- Carries one phase, 225 A, up a panelboard to its breakers. Three stand side by side at 52.4 mm centres; 36,000 a year.
- Datum: axis of the M6 stud that holds the feeder's lug. The stud's countersunk head, 10.6 mm across, must not protrude behind. A 5 mm pin, 7 mm right and 12 below, stops the lug turning.
- Breaker rows: 21, from 61.5 to 442.5 mm up, pitch 19.05. A connector with an M4 screw joins every third row, starting one row later on each phase.
- Insulating pan: flat seat, kerbs 32.05 mm apart, 4.8 mm screws 26 and 42.5 up. Ribs begin 21.7 below; a hood closes 460 up.
- At least 19 mm of air between phases.
- UL 67 allows 750 A per square inch in aluminium, 1,000 in copper; rise at most 50 K, unventilated.
- Fault: 1,100 N per metre sideways.

At 750 A per square inch, 225 A needs 194 mm² of aluminium. A flat bar of 31.75 × 6.35 mm has 202 mm² and leaves 52.4 − 31.75 = 20.65 mm of air to its neighbour.

The 5.2 mm fixing holes reduce the section to 169 mm², or 1.33 A/mm², just where the whole current passes. That is under the 194 mm², so the temperature rise must be tested.

6101-T6 is a conductor alloy strong enough to thread. The bar is sawn to 476.5 mm, drilled, tapped and tinned, which keeps its joints from oxidising.

All 21 rows are tapped M4, though each phase uses seven. One bar then fits any phase. The thickness gives each screw about nine turns.

The stud's hole is countersunk from behind, so the bar lies flat on the pan. Its edges have 0.15 mm to the kerbs, which support it along the stack against the fault force. It ends 17.5 mm below the stud, clear of the ribs.

The model, in FreeCAD:

```python
"""Bus bar. Tapped M4 at every row, so that one bar serves any phase; the origin is under its M6 stud."""

import FreeCAD as App
import Part
from FreeCAD import Vector

M4 = 4
TAPPING_CLEAR = 5.2
STUD_HOLE = 6
STUD_COUNTERSINK = 10.6
POLE = 19.05
ROWS = 21
STACK_Z = 511
STACK_TOP_Z = STACK_Z + ROWS * POLE / 2
ROW_ZS = [STACK_TOP_Z - (k + 0.5) * POLE for k in range(ROWS)]
BUS_WIDTH = 31.75
BUS_THICK = 6.35
BUS_OVERRUN = 7
MAINS_Z = 259
BUS_END_Y, BUS_TOP_Y, BUS_SCREW_YS = -17.5, STACK_TOP_Z + BUS_OVERRUN - MAINS_Z, (26, 42.5)
LUG_PIN = 5
LUG_PIN_X = 7
LUG_PIN_Y = -12
STRAP_THICK = 3.5


def stud_seat(x, y):
    """Hole for a lug's stud, countersunk from behind."""
    depth = (STUD_COUNTERSINK - STUD_HOLE) / 2
    countersink = Part.makeCone(STUD_COUNTERSINK / 2, STUD_HOLE / 2, depth, Vector(x, y, 0))
    hole = Part.makeCylinder(STUD_HOLE / 2, BUS_THICK - depth, Vector(x, y, depth))
    return countersink.fuse(hole)


bar = Part.makeBox(BUS_WIDTH, BUS_TOP_Y - BUS_END_Y, BUS_THICK, Vector(-BUS_WIDTH / 2, BUS_END_Y, 0))
holes = [Part.makeCylinder(M4 / 2, BUS_THICK, Vector(0, z - MAINS_Z, 0)) for z in ROW_ZS]
holes += [Part.makeCylinder(TAPPING_CLEAR / 2, BUS_THICK, Vector(0, y, 0)) for y in BUS_SCREW_YS]
holes.append(Part.makeCylinder(LUG_PIN / 2, STRAP_THICK, Vector(LUG_PIN_X, LUG_PIN_Y, BUS_THICK - STRAP_THICK)))
holes.append(stud_seat(0, 0))

result = bar.cut(holes).removeSplitter()
Part.show(result)
```
